Design the worm for the first stage of a derailleur's gear drive. It turns a bronze wheel with 36 teeth of module 0.3, right-handed, by one tooth per turn; the axes cross at right angles, 8.1 mm apart. The motor's shaft is 2 mm in diameter, with a fine knurl of 2.02 mm where the worm sits. Along it, 11 mm are free between a ball bearing and the motor's boss, and the wheel's axis passes 4.3 mm from the bearing. The motor gives 3 N mm at most, both ways, and the wheel must not be able to drive the worm back. The drive is greased and sealed. We make 60,000 a year.

One tooth per turn means a single thread with a lead of π × 0.3 = 0.94 mm. The wheel's pitch diameter is 10.8 mm, so 8.1 mm between the axes leaves 5.4 mm for the worm's. The lead angle is then 3.2 degrees. Greased steel on bronze, at a friction of 0.1, has a friction angle of about 6 degrees, so the wheel cannot drive back.

At 3 N mm the thrust is only about 7 N. Free-cutting 303 stainless is strong enough, and a lathe turns, reams, threads and parts the worm in one chucking.

The wheel's tip circle cuts the worm's outside over 5.1 mm, so the worm is 5.4 mm long. The thread runs out at both ends, with 0.5 mm chamfers, so the tool enters and leaves freely.

The bore is 2.0 mm, pressed over the knurl. Below the thread 1.3 mm of wall remains. The press fit carries 3 N mm without a key or a set screw.

CAD program (CadQuery, mm):

```python
"""Worm."""

import math
import cadquery as cq

WORM_M = 0.3
WORM_D = 5.4
WORM_L = 5.4
BACKLASH = 0.04
LEAD = math.pi * WORM_M
MOTOR_SHAFT = 2
WORM_TIP, WORM_ROOT, WORM_BORE, WORM_CHAMFER = WORM_D + 2 * WORM_M, WORM_D - 2.5 * WORM_M, MOTOR_SHAFT, 0.5


def worm_gap(r):
    return LEAD / 2 + BACKLASH + (2 * r - WORM_D) * math.tan(math.radians(20))


outside, root, gap = WORM_TIP / 2, WORM_ROOT / 2, lambda r: worm_gap(r) / 2
groove = (
    cq.Workplane("XZ")
    .polyline([
        (root, -gap(root)),
        (outside + 0.1, -gap(outside + 0.1)),
        (outside + 0.1, gap(outside + 0.1)),
        (root, gap(root)),
    ])
    .close()
    .sweep(cq.Workplane(obj=cq.Wire.makeHelix(LEAD, LEAD, WORM_D / 2)), isFrenet=True)
)

bore, c = WORM_BORE / 2, WORM_CHAMFER
worm = (
    cq.Workplane("XZ")
    .polyline([
        (bore, 0),
        (outside - c, 0),
        (outside, c),
        (outside, WORM_L - c),
        (outside - c, WORM_L),
        (bore, WORM_L),
    ])
    .close()
    .revolve(360, (0, 0, 0), (0, 1, 0))
)
for k in range(-1, 7):
    worm = worm.cut(groove.translate((0, 0, k * LEAD)))

result = worm
```
